On a robot's forearm joint, a ring-shaped cover must clamp the split outer ring of a crossed roller bearing and hold the shaft seal, 300 a year. Zero is the front face of the Ø228 aluminium housing. The bearing's outer ring, Ø150 outside and Ø124.7 inside, lies in a Ø150 bore with its end 3 mm below zero. M8 threads stand on Ø182 at 30° steps, except at 210°, where the housing bulges forward round the cover, outside Ø229.5. A Ø110 shaft turns through the middle and needs a 110 × 130 × 12 mm lip seal; a Ø152 collar turns from 16 mm in front of zero. Spatter and dust come from outside, grease from inside.

Clamping comes first: a split bearing ring is only as stiff as the face that presses on it. The cap is therefore turned from a 6061-T6 ring blank, so its spigot, seal bore and clamping face share one axis.

Its spigot is Ø149.9 and 3.2 mm long, against a bearing 3 mm deep. The flange thus stands 0.2 mm off the housing, and the screws load the bearing ring first. Eleven M8 screws at 15 N·m give roughly 100 kN together. They pull 16 mm outside the spigot, so the flange tilts, and at about 23 kN its rim meets the housing. The housing then bears some two fifths of the rest, which leaves about 70 kN on the bearing ring. Flange sealant in the gap and round the screws keeps the grease in and the dust out.

The flange is Ø228 and ends 14 mm in front of the housing, 2 mm short of the turning collar. The screw heads start 84.5 mm from the axis, outside the collar's 76 mm radius. The seal sits in a Ø130 bore behind a 3 mm lip of Ø113, which shields it from spatter. An M5 hole at 210°, where no clamping screw fits, takes the joint's zero mark. Paint covers the outside.

The model, in build123d:

```python
"""Roll cap. z runs along the shaft's axis into the housing, whose front face is at z = -156."""

import math
from collections import namedtuple
from functools import cache
from build123d import *

PLAY, MILLED_PLAY = 0.03, 0.1  # come off a pilot that slides into a bored seat, or into a large milled one
NIP = 0.2  # a cap stands that far off its housing, so that its screws clamp a crossed roller bearing's split outer ring
PITCH = {3: 0.5, 4: 0.7, 5: 0.8, 6: 1, 8: 1.25, 10: 1.5, 12: 1.5, 16: 2, 25: 1.5, 32: 1.5}  # M12, M25 and M32 are fine threads
CLEAR = {3: 3.4, 4: 4.5, 5: 5.5, 6: 6.6, 8: 9, 10: 11, 16: 17.5}


def polar(r, angle, at=(0, 0)):
    return at[0] + r * math.cos(math.radians(angle)), at[1] + r * math.sin(math.radians(angle))


def pilot_r(d):
    return (d - (PLAY if d <= 90 else MILLED_PLAY)) / 2


def circle_of(count, pcd, first=0, at=(0, 0)):
    return [polar(pcd / 2, first + k * 360 / count, at) for k in range(count)]


def corners(width, height, at=(0, 0)):
    return [(at[0] + i * width / 2, at[1] + j * height / 2) for i, j in ((1, 1), (-1, 1), (-1, -1), (1, -1))]


BARREL_R = 114
BARREL_X = (-156, -66)
CAP_X = -170
LOBE_TURN = 210
CAP_HOLES = circle_of(12, 182, LOBE_TURN)[1:]
ROLL_BEARING, ROLL_BEARING_X = (100, 150, 20), -153
ROLL_HUB = 110
COLLAR_R = 76
Seat = namedtuple("Seat", "axis at d start end fit lead", defaults=(False, 0))  # round face, recess or bore; fit: H7
LeadIn = namedtuple("LeadIn", "axis at d start end")  # the chamfer of a bore that was cut from its other end
Flat = namedtuple("Flat", "axis at size r start end turn", defaults=(0,))  # rectangular face or recess
Skim = namedtuple("Skim", "axis at size start end")  # an open face
Spigot = namedtuple("Spigot", "axis at d reach start end")  # a round boss, and the face round it out to the diameter `reach`
BackLeadIn = namedtuple("BackLeadIn", "axis at d start end")  # the chamfer at an inner face that is reached through the bore
Drilled = namedtuple("Drilled", "axis points d start end kind", defaults=("through",))  # or "flat", "reamed", "bored"
Tapped = namedtuple("Tapped", "axis points m start end through", defaults=(False,))
Radial = namedtuple("Radial", "at along m depth bore", defaults=(0,))  # a tapped hole in any direction; bore: how far it is drilled on
UP = (Align.CENTER, Align.CENTER, Align.MIN)
WAY = {"x": Vector(1, 0, 0), "y": Vector(0, 1, 0), "z": Vector(0, 0, 1)}


def spot(axis, at, level):
    return {"x": (level, *at), "y": (at[0], level, at[1]), "z": (*at, level)}[axis]


def across(axis, level):
    """The sketch plane at that level, whose two coordinates are the piece's other two."""
    return {"x": Plane.YZ.offset(level), "y": Plane.XZ.offset(-level), "z": Plane.XY.offset(level)}[axis]


def facing(axis, at, level, sign=1, turn=0):
    """A place whose z points along the axis (sign 1) or against it."""
    return Location(Plane(spot(axis, at, level), across(axis, 0).x_dir, WAY[axis] * sign)) * Location((0, 0, 0), (0, 0, turn))


def outline(points):
    """A polygon from (u, v) or (u, v, corner radius)."""
    with BuildSketch() as face:
        with BuildLine():
            Polyline([p[:2] for p in points], close=True)
        make_face()
        for u, v, r in (p for p in points if len(p) > 2 and p[2]):
            fillet(face.vertices().sort_by_distance((u, v, 0))[0], r)
    return face.sketch


def slab(axis, start, end, face, edge=0):
    """A sketch drawn out from start to end; edge rounds the rim at the end."""
    with BuildPart() as part:
        with BuildSketch(across(axis, start)):
            add(face)
        extrude(amount=abs(end - start), dir=WAY[axis] * (end - start))
        if edge:
            fillet(part.faces().sort_by(Axis((0, 0, 0), WAY[axis] * (end - start)))[-1].edges(), edge)
    return part.part


def oblong(at, size, r, turn=0):
    with BuildSketch() as face:
        with Locations(at):
            RectangleRounded(*size, r, rotation=turn)
    return face.sketch


def turned(profile):
    """A body of revolution about z from (r, z) points."""
    with BuildPart() as part:
        with BuildSketch(Plane.XZ):
            add(outline(profile))
        revolve(axis=Axis.Z)
    return part.part


def broken(profile, edge=0.5):
    """The profile, listed anticlockwise, with a chamfer on each square outside corner; a third number gives that corner's own."""
    points = []
    for a, b, c in zip(profile[-1:] + profile, profile, profile[1:] + profile[:1]):
        back, on = Vector(a[:2]) - Vector(b[:2]), Vector(c[:2]) - Vector(b[:2])
        size = b[2] if len(b) > 2 else edge
        if b[0] and size and abs(back.dot(on)) < 1e-6 and on.cross(back).Z > 0:
            points += [tuple(Vector(b[:2]) + leg.normalized() * size)[:2] for leg in (back, on)]
        else:
            points.append(b[:2])
    return points


def core_depth(m, depth):
    """How far the tap drill's full diameter goes under a thread of that depth."""
    return depth + 2.5 * PITCH[m]


def tap_drill(m):
    return round(m - PITCH[m] + 0.01, 1)


@cache
def tapped_hole(m, depth, through, bore=0):
    r, core = m / 2, tap_drill(m) / 2
    if through:
        return turned([(0, -0.5), (r, -0.5), (r, depth), (0, depth)])
    low, point = bore or core_depth(m, depth), 118 if bore else 140  # a long passage takes a twist drill
    return turned([(0, -0.5), (r, -0.5), (r, depth), (core, depth), (core, low), (0, low + core / math.tan(math.radians(point / 2)))])


def machined(features):
    """Cuts the listed faces, seats and holes into the piece that is being built."""
    for f in features:
        if isinstance(f, Radial):
            with Locations(Plane(f.at, z_dir=f.along)):
                add(tapped_hole(f.m, f.depth, False, f.bore), mode=Mode.SUBTRACT)
            continue
        sign, depth = math.copysign(1, f.end - f.start), abs(f.end - f.start)
        if isinstance(f, (Flat, Skim)):
            face = oblong(f.at, f.size, f.r, f.turn) if isinstance(f, Flat) else outline(corners(*f.size, f.at))
            add(slab(f.axis, f.start, f.end, face), mode=Mode.SUBTRACT)
            continue
        with Locations(*[facing(f.axis, at, f.start, sign) for at in (f.points if hasattr(f, "points") else [f.at])]):
            if isinstance(f, Tapped):
                add(tapped_hole(f.m, depth, f.through), mode=Mode.SUBTRACT)
            elif isinstance(f, (LeadIn, BackLeadIn)):
                Cone(f.d / 2 + depth, f.d / 2, depth, align=UP, mode=Mode.SUBTRACT)
            elif isinstance(f, Spigot):
                add(turned([(f.d / 2, 0), (f.reach / 2, 0), (f.reach / 2, depth), (f.d / 2, depth)]), mode=Mode.SUBTRACT)
            else:
                Cylinder(f.d / 2, depth, align=UP, mode=Mode.SUBTRACT)
            if isinstance(f, Seat) and f.lead:
                Cone(f.d / 2 + f.lead, f.d / 2, f.lead, align=UP, mode=Mode.SUBTRACT)


ROLL_SEAL, ROLL_SEAL_X = (ROLL_HUB, 130, 12), CAP_X + 3
ROLL_CAP = broken([(ROLL_HUB / 2 + 1.5, CAP_X), (BARREL_R, CAP_X, 2), (BARREL_R, BARREL_X[0] - NIP), (pilot_r(ROLL_BEARING[1]), BARREL_X[0] - NIP), (pilot_r(ROLL_BEARING[1]), ROLL_BEARING_X),
                   (ROLL_SEAL[1] / 2, ROLL_BEARING_X, 1), (ROLL_SEAL[1] / 2, ROLL_SEAL_X), (ROLL_HUB / 2 + 1.5, ROLL_SEAL_X)])
CAP_MARK = polar(COLLAR_R + 8, LOBE_TURN)
ROLL_CAP_CUTS = [Drilled("z", CAP_HOLES, CLEAR[8], CAP_X, BARREL_X[0]), Tapped("z", [CAP_MARK], 5, CAP_X, CAP_X + 8)]

with BuildPart() as cap:
    add(turned(ROLL_CAP))
    machined(ROLL_CAP_CUTS)

result = cap.part
```
